A wrap spring of 3.5 x 0.4 mm flat wire, wound on edge on a 22 mm drum, keeps a prosthetic forearm from being pushed up. At its rated 35 N m the wire is overloaded near its anchor, though not further along, as friction of 0.05 to 0.1 sheds the pull from turn to turn. Design a reinforcement for the loaded end. The spring's turns can be spaced to admit it, but only 2 mm of drum length is to spare. The anchored end leaves the drum as a tangent and is brazed into a groove 3.7 mm wide, across a 6 mm pin 12.5 mm from the tangent point. Both are hardened together. 500 a year.

35 N m on a mean radius of 12.75 mm is 2.7 kN, which puts 1960 MPa into 1.4 mm² of wire. A second strip of 3.5 x 0.3 mm, brazed to the wire's flank, raises the section to 2.45 mm² and brings the stress to 1120 MPa.

Three turns are enough. Even at friction 0.05 the pull has then dropped to about 1.2 kN, or 870 MPa in the wire alone.

The strip has the same 3.5 mm depth as the wire, so both lie on the drum and can be ground as one. It is wound at a pitch of 0.85 mm and screwed in between the spring's opened turns. That leaves 0.05 mm for braze on one side and 0.1 mm free on the other.

Its straight end runs 15 mm, across the pin. The other end simply stops on the coil. The steel is 420, to match the spring in hardening.

The part in build123d (millimetres):

```python
"""Counter doubler."""

from math import cos, radians, sin
from build123d import *

DRUM_D = 22
LOCK_WIRE = (4, 0.6)
LOCK_PITCH = 0.62
LOCK_TURNS = 19
LOCK_START_Y = -18
LEG_START = 75
BRAZE_GAP = 0.05
COUNTER_WIRE = (3.5, 0.4)
COUNTER_PITCH = 0.42
COUNTER_TURNS = 16
COUNTER_START_Y = -1.35
COUNTER_END = 310
COUNTER_LEG = 12.5
LOCK_DOUBLER, LOCK_DOUBLED_PITCH, LOCK_DOUBLED_TURNS = (LOCK_WIRE[0], 0.8), 1.6, 4
COUNTER_DOUBLER, COUNTER_DOUBLED_PITCH, COUNTER_DOUBLED_TURNS = (COUNTER_WIRE[0], 0.3), 0.85, 3
TAPPET_SHIFT = 0.6
LEG_BLOCK_NOSE = 3
CAM_DISTANCE = 22.8
CAM_ANGLE = 210


def polar(radius, angle, centre=(0, 0)):
    return centre[0] + radius * cos(radians(angle)), centre[1] + radius * sin(radians(angle))


COUNTER_R = (DRUM_D + COUNTER_WIRE[0]) / 2
LEG_ANGLE = CAM_ANGLE - 90  # the lock spring's free leg leaves the drum here, and the counter spring's opposite
LOCK_SWEEP, COUNTER_SWEEP = 360 * LOCK_TURNS + LEG_ANGLE - LEG_START, 360 * COUNTER_TURNS + COUNTER_END - LEG_ANGLE - 180
LOCK_STRETCHES = [(360 * LOCK_DOUBLED_TURNS, LOCK_DOUBLED_PITCH), (LOCK_SWEEP - 360 * LOCK_DOUBLED_TURNS, LOCK_PITCH)]  # sweep and pitch, toward +y
COUNTER_STRETCHES = [  # close turns, one that opens for the doubler, and the doubled ones
    (COUNTER_SWEEP - 360 * (COUNTER_DOUBLED_TURNS + 1), COUNTER_PITCH), (360, COUNTER_DOUBLED_PITCH), (360 * COUNTER_DOUBLED_TURNS, COUNTER_DOUBLED_PITCH)]
LOCK_RISE, COUNTER_RISE = (sum(pitch * angle / 360 for angle, pitch in stretches) for stretches in (LOCK_STRETCHES, COUNTER_STRETCHES))
LOCK_ANCHORED, COUNTER_ANCHORED = (  # the section of each anchored leg, with its doubler
    (wire[0], wire[1] + BRAZE_GAP + doubler[1]) for wire, doubler in ((LOCK_WIRE, LOCK_DOUBLER), (COUNTER_WIRE, COUNTER_DOUBLER)))
LOCK_WIRE_Y = LOCK_START_Y + (LOCK_ANCHORED[1] - LOCK_WIRE[1]) / 2
FREE_LEGS = {1: (CAM_DISTANCE - TAPPET_SHIFT, LOCK_WIRE_Y + LOCK_RISE), -1: (CAM_DISTANCE + TAPPET_SHIFT, COUNTER_START_Y)}  # to the tappet, and y
COUNTER_PIN_Y = COUNTER_START_Y + COUNTER_RISE + COUNTER_WIRE[1] / 2 - COUNTER_ANCHORED[1]


def across(y):
    """The side-view plane at y: sketch x is x, sketch y is z, and it faces -y."""
    return Plane.XZ.offset(-y)


def at(place, y):
    """A place of the side view, at that y."""
    return Vector(place[0], y, place[1])


def coil_path(centre, radius, pitch, y, start, sweep, legs):
    """A coil about the y axis with two straight legs. It winds counter-clockwise in the side view from the angle start, and advances toward +y by the pitch."""
    if pitch < 0:
        return [edge.mirror(across(y)) for edge in coil_path(centre, radius, -pitch, y, start, sweep, legs)]
    plane = Plane(at(centre, y), x_dir=at(polar(1, start), 0), z_dir=(0, 1, 0))
    count = round(sweep / 180)
    step = sweep / count
    coil = [plane.location * Pos(0, 0, k * pitch * step / 360) * Rot(0, 0, -k * step) * Edge.make_helix(pitch, pitch * step / 360, radius, lefthand=True)
            for k in range(count)]
    first, last = (at(polar(1, angle + 90), 0) for angle in (start, start + sweep))
    return [Edge.make_line(coil[0] @ 0 - first * legs[0], coil[0] @ 0), *coil, Edge.make_line(coil[-1] @ 1, coil[-1] @ 1 + last * legs[1])]


def wound_flat(path, wire):
    """Flat wire, wound on edge about y: a length for each edge of the path."""
    starts = [Plane(edge @ 0, x_dir=(0, 1, 0), z_dir=Vector((edge % 0).X, 0, (edge % 0).Z)) for edge in path]
    return [Solid.sweep(start * Face.make_rect(*wire[::-1]), edge, is_frenet=edge.geom_type != GeomType.LINE) for start, edge in zip(starts, path)]


def free_leg(side):
    """It ends in the slit of its block."""
    return FREE_LEGS[side][0] - LEG_BLOCK_NOSE - BRAZE_GAP


def wrap_path(radius, y, start, stretches, legs):
    """A coil round the drum with two straight legs; each stretch has a sweep and a pitch of its own."""
    coils = []
    for angle, pitch in stretches:
        coils.append(coil_path((0, 0), radius, pitch, y, start, angle, legs))
        y, start = y + pitch * angle / 360, start + angle
    return [coils[0][0], *(edge for coil in coils for edge in coil[1:-1]), coils[-1][-1]]


def counter_legs():
    return free_leg(-1), COUNTER_LEG + 2.5


def counter_doubler_path():
    """Along the wire's inner flank, so that the wire lies on the pin; it has no free leg."""
    y = COUNTER_PIN_Y + COUNTER_DOUBLER[1] / 2 - COUNTER_DOUBLED_TURNS * COUNTER_DOUBLED_PITCH
    return wrap_path(COUNTER_R, y, COUNTER_END, COUNTER_STRETCHES[-1:], counter_legs())[1:]


with BuildPart() as doubler:
    add(wound_flat(counter_doubler_path(), COUNTER_DOUBLER))

result = doubler.part
```
